The shoulder motor of our robot sticks out of the turret and needs a housing against splash and knocks (IP54). The housing carries none of the arm's load.

Take z outward from the turret's machined seat, on the motor's axis. The motor is 100 mm square, 134 over its corners and 175 long. Its plugs stand out to 65 mm at 180° and reach up to 25 mm to either side, between z = 109 and 169. The seat lies in a machined recess of 93 mm radius, 3 deep, at the bottom of a cast hollow that is at least 97 mm in radius and reaches up to 64 mm out from the seat, with M6 threads 63 mm from the axis at −90°, 0° and 90°. A flat cap with 4.5 mm holes on a 134 mm circle, at 45° and every 90° on, closes the outer end over a gasket. Flange sealant closes the joint at the seat.

Two cables enter through a 34 mm rubber bush, set radially at 135°, z = 34. A tongue on the bush, 34.6 mm wide and 85 to 91 mm from the axis, runs from there to the seat. Fitters must be able to take the housing off with motor, cables and bush left in place. We build 200 a year.

The housing has to slide off over a connected motor. That decides the cable opening: a 34 mm slot that runs from the bush's place out through the seat end, so the housing leaves the bush and cables behind. The bush's tongue fills the slot. A cast slot may come out wider than the tongue, so sealant goes along the tongue's edges too.

It is sand cast in A356. Lugs, flange and a tapered 5 mm wall come in one piece, and 200 a year justifies no more tooling than a pattern and core boxes. Both ends are cast 2 to 4 mm long and faced.

The outside starts at 90 mm radius, 3 mm inside the recess, and tapers to about 77 at 200 mm. That leaves about 8 mm beside the plugs. In the recess, 1 mm would be too little for a surface left as cast: a sand casting of this size can be 1 mm over on the radius, and mould shift adds to that, so the housing might not go in. The inside starts at 85 mm, which keeps the wall. The flange's opening has a radius of 71 mm, so the motor's corners and plugs pass. Three lugs reach in to 55 mm for the M6 screws, 5 mm clear of the motor's flat sides; the plug side has none. The screws are driven from the open end. Four lugs there take the cap's M4 screws.

The model, in build123d:

```python
"""Shoulder drum."""

import math
from collections import namedtuple
from functools import cache
from build123d import *

DRAFT = 1.5
STOCK = 3  # on cast faces that are machined
LEAD = 0.5  # lead-in chamfers
PITCH = {3: 0.5, 4: 0.7, 5: 0.8, 6: 1, 8: 1.25, 10: 1.5, 12: 1.75, 14: 2}
CLEAR = {3: 3.4, 4: 4.5, 5: 5.5, 6: 6.6, 8: 9, 10: 11, 14: 15.5}
Holes = namedtuple("Holes", "frame z way spots d depth kind", defaults=["drill"])


def polar(radius, angle):
    return radius * math.cos(math.radians(angle)), radius * math.sin(math.radians(angle))


def circle_of(count, diameter, start=0.0):
    return [polar(diameter / 2, start + 360 * k / count) for k in range(count)]


def radial(frame, z, angle):
    """A frame whose z points away from the axis of another."""
    return Plane(frame.location * Pos(0, 0, z) * Rot(0, 0, angle) * Rot(0, 90, 0))


DISC_DRAFT = 1.2  # flat faces across a parting fall away from it
DRUM_R, DRUM_END_R, DRUM_LENGTH, DRUM_WALL, DRUM_FLANGE = 90, 78, 200, 5, 9  # left as cast, so DRUM_R is 3 under its recess
DRUM_SPOTS = [polar(63, a) for a in (-90, 0, 90)]
DRUM_PORT_D, DRUM_PORT_AT = 34, (34, 135)  # it passes the motor's plugs; distance from the drum's flange, and angle


def mouth(holes, spot):
    """The place of one hole: its origin at the mouth, its z pointing out of the metal."""
    return holes.frame.location * Pos(*spot, holes.z) * (Rot(180, 0, 0) if holes.way > 0 else Rot(0, 0, 0))


@cache
def hole_body(d, depth, kind):
    r = d / 2
    points = [(0, 0), (r, 0), (r, -depth), (0, -depth)]
    if kind == "seat":
        points[1:2] = [(r + LEAD, 0), (r, -LEAD)]
    if kind == "spot":
        points[3] = (0, -depth - 0.3 * d)
    if kind == "tap":
        core, end = (d - PITCH[d]) / 2, -depth - 3 * PITCH[d]
        points[3:] = [(core, -depth), (core, end), (0, end)]
    return turned(points)


def drill(*patterns):
    """Cuts hole patterns into the part that is being built."""
    for holes in patterns:
        add([mouth(holes, spot) * hole_body(holes.d, holes.depth, holes.kind) for spot in holes.spots], mode=Mode.SUBTRACT)


def outline(points, radius=0):
    """A closed polygon; a third number in a point rounds that corner."""
    with BuildSketch() as sketch:
        Polygon(*[p[:2] for p in counterclockwise(points)], align=None)
        for p in points:
            if r := (p[2] if len(p) > 2 else radius):
                fillet(sketch.vertices().sort_by_distance((*p[:2], 0))[0], r)
    return sketch.sketch


def counterclockwise(points):
    area = sum(a[0] * b[1] - b[0] * a[1] for a, b in zip(points, [*points[1:], points[0]]))
    return list(points) if area > 0 else list(points)[::-1]


def rectangle(x0, x1, y0, y1, radius=0):
    return outline([(x0, y0), (x1, y0), (x1, y1), (x0, y1)], radius)


def disc(radius, at=(0, 0)):
    return Pos(*at) * Face(Wire.make_circle(radius))


def turned(points):
    """The body of revolution about z of a closed (radius, z) outline."""
    with BuildPart() as part:
        revolve(Plane.XZ * outline(points), Axis.Z)
    return part.part


def prism(sketch, plane, ahead, behind=0, draft=DRAFT):
    """A sketch drawn out to one or both sides of a plane, narrowing by the draft."""
    with BuildPart() as part:
        if behind:
            extrude(sketch, amount=behind, taper=draft)
            mirror(about=Plane.XY, mode=Mode.REPLACE)
        if ahead:
            extrude(sketch, amount=ahead, taper=draft)
    return plane.location * part.part.solid()


def block(x0, x1, y0, y1, z0, z1):
    return Solid.make_box(x1 - x0, y1 - y0, z1 - z0, Plane((x0, y0, z0)))


def slope(length, angle=DRAFT):
    return length * math.tan(math.radians(angle))


def drafted_disc(radius, z0, z1):
    """Round about z; both faces fall away from a parting at y = 0, to z0 and z1 at the rim."""
    rise = slope(radius, DISC_DRAFT)
    wedge = outline([(-radius - 1, z0), (0, z0 - rise), (radius + 1, z0), (radius + 1, z1), (0, z1 + rise), (-radius - 1, z1)])
    return prism(wedge, Plane.YZ.offset(-radius - 1), 2 * radius + 2, draft=0) & prism(disc(radius), Plane.XY.offset(z0 - 10), z1 - z0 + 20, draft=0)


DRUM_CAP_SPOTS = circle_of(4, 134, 45)
DRUM_HOLES = {
    "screws": Holes(Plane.XY, 0, 1, DRUM_SPOTS, CLEAR[6], DRUM_FLANGE + 2),
    "screw heads": Holes(Plane.XY, DRUM_FLANGE + 2, -1, DRUM_SPOTS, 14, 2, "sink"),
    "cap screws": Holes(Plane.XY, DRUM_LENGTH, -1, DRUM_CAP_SPOTS, 4, 10, "tap"),
}


def drum_slot(width, beyond, z0, z1):
    """The way of the motor's cables is open to the flange, so that the drum slides off them and their bush; z is the drum's radius."""
    return prism(disc(width / 2) + rectangle(0, DRUM_PORT_AT[0] + beyond, -width / 2, width / 2), Plane.XY.offset(z0), z1 - z0, draft=0)


@cache
def drum_outside():
    end = DRUM_LENGTH + 5
    with BuildPart() as part:
        add(turned([(0, -5), (DRUM_R, -5), (DRUM_R, 50, 300), (DRUM_END_R + 4, DRUM_LENGTH - 30, 100), (DRUM_END_R - 1.5, end), (0, end)]))
        add(drafted_disc(DRUM_R + 2, -2, DRUM_LENGTH + 2), mode=Mode.INTERSECT)
    return part.part


@cache
def drum_room():
    inside, end = DRUM_R - DRUM_WALL, DRUM_END_R - DRUM_WALL
    with BuildPart() as part:
        add(turned([(0, -30), (71, -30), (71, DRUM_FLANGE + 1), (inside, DRUM_FLANGE + 1, 1.5), (inside, 50, 300), (end + 4, DRUM_LENGTH - 30, 100),
                    (end - 1, DRUM_LENGTH - 4), (end - 1, DRUM_LENGTH + 30), (0, DRUM_LENGTH + 30)]))
        for angle in (-90, 0, 90):  # lugs for its own screws
            add(Rot(0, 0, angle) * prism(rectangle(55, 83, -9, 9, 8), Plane.XY.offset(-STOCK - 3), DRUM_FLANGE + STOCK + 4, draft=0), mode=Mode.SUBTRACT)
        for k in range(4):  # lugs for the cap's screws
            lug = prism(rectangle(61, 100, -7, 7, 6), Plane.XY.offset(DRUM_LENGTH - 18), 24, draft=0)
            add(Rot(0, 0, 45 + 90 * k) * lug, mode=Mode.SUBTRACT)
        add(radial(Plane.XY, *DRUM_PORT_AT) * drum_slot(DRUM_PORT_D, 10, 60, DRUM_R + 5) & drum_outside())
    return part.part


with BuildPart() as part:
    add(drum_outside())
    add(drum_room(), mode=Mode.SUBTRACT)
    add(block(-120, 120, -120, 120, 0, DRUM_LENGTH), mode=Mode.INTERSECT)
    drill(*DRUM_HOLES.values())

result = part.part
```
